Please close the top of a pick cell, front and rear, with one panel that serves both ends. Measure from the cell's centreline and the face against which the panel lies. The corner posts offer that face in rebates 4 deep, which end at rims 372 either side of centre. Their M5 threads are 357 from centre, 21 and 288 above the panel's lower edge. Inward of 340 from centre the space between the posts is free, to a depth of 16 behind the face, where frame members stand. A window in front, and a sheet wall at the rear, end 1 below the panel, and the roof plate begins 313 above its lower edge. The panel hides drives and cables, takes a hand's push during cleaning, and comes off for service. It must not rattle or look wavy. 120 a year.

Held only at its two ends, a flat sheet over 714 mm between screws would drum and show waves. Folding its long edges cures that without a frame, so the panel is 2 mm 5052, laser cut and bent, at about 1.3 kg. This alloy folds at an inside radius of one thickness.

It measures 742 × 312 mm, 1 mm clear of the rims and of the roof. The top and bottom returns reach 12 mm behind the panel's inner face, 4 mm short of the frame. They are 676 mm long, which leaves 2 mm to each post, and the ends of the sheet stay flat to lie in the rebates. A slot 2 mm wide at each end of a fold keeps the bend from tearing into the flat part.

Four 5.5 mm holes take M5 button heads. The panel is the same left and right, so one piece fits front and rear. It is powder coated blue.

CAD program (build123d, mm):

```python
"""Hood front: x across from the centreline, y up from the lower edge, z outward from the face it lies against."""

from build123d import *

CLEAR = {2.5: 2.9, 3: 3.4, 4: 4.5, 5: 5.5, 6: 6.6, 8: 9, 10: 11, 12: 13.5}
WIDTH = 800
ROOF_Z = 1890
POST = 60
POST_RIM = 28
SCREW_IN = 43
HOOD_Z = 1577
GAP = 1  # round each panel
SHEET_T = 2
FLANGE = 12
HOOD_ROWS = (1598, 1865)
HOOD_SPAN = (HOOD_Z, ROOF_Z - GAP)


def bent_section(points, thickness):
    """A strip along a middle line (y, z), bent at an inner radius of one thickness."""
    with BuildSketch(Plane.YZ) as section:
        with BuildLine():
            FilletPolyline(*points, radius=1.5 * thickness)
        trace(line_width=thickness)
    return section.sketch


def panel_width(side):
    return side - 2 * (POST_RIM + GAP)


def panel_screws(side, rows, bottom=0):
    return [(i * (side / 2 - SCREW_IN), z - bottom) for i in (-1, 1) for z in rows]


def flange_width(side):
    return side - 2 * (POST + 2 * GAP)


side = WIDTH
span = HOOD_SPAN
rows = HOOD_ROWS
thickness = SHEET_T
folded = True
hole = CLEAR[5]
cutouts = None

height, bend = span[1] - span[0], 2 * thickness
with BuildPart() as sheet:
    with BuildSketch():
        Rectangle(panel_width(side), height, align=(Align.CENTER, Align.MIN))
        if rows:
            with Locations(*panel_screws(side, rows, span[0])):
                Circle(hole / 2, mode=Mode.SUBTRACT)
        if cutouts:
            with Locations((0, -span[0])):
                add(cutouts, mode=Mode.SUBTRACT)
        if folded:
            with Locations((0, 0), (0, height)):
                Rectangle(flange_width(side), 2 * bend, mode=Mode.SUBTRACT)
                with GridLocations(flange_width(side) + 2 * GAP, 0, 2, 1):
                    SlotCenterToCenter(2 * (bend + GAP), 2 * GAP, rotation=90, mode=Mode.SUBTRACT)
    extrude(amount=thickness)
    for edge, way in ((0, 1), (height, -1)) if folded else ():
        line = [(edge + way * 2 * bend, thickness / 2), (edge + way * thickness / 2, thickness / 2), (edge + way * thickness / 2, -FLANGE)]
        extrude(bent_section(line, thickness), flange_width(side) / 2, both=True)

result = sheet.part
```
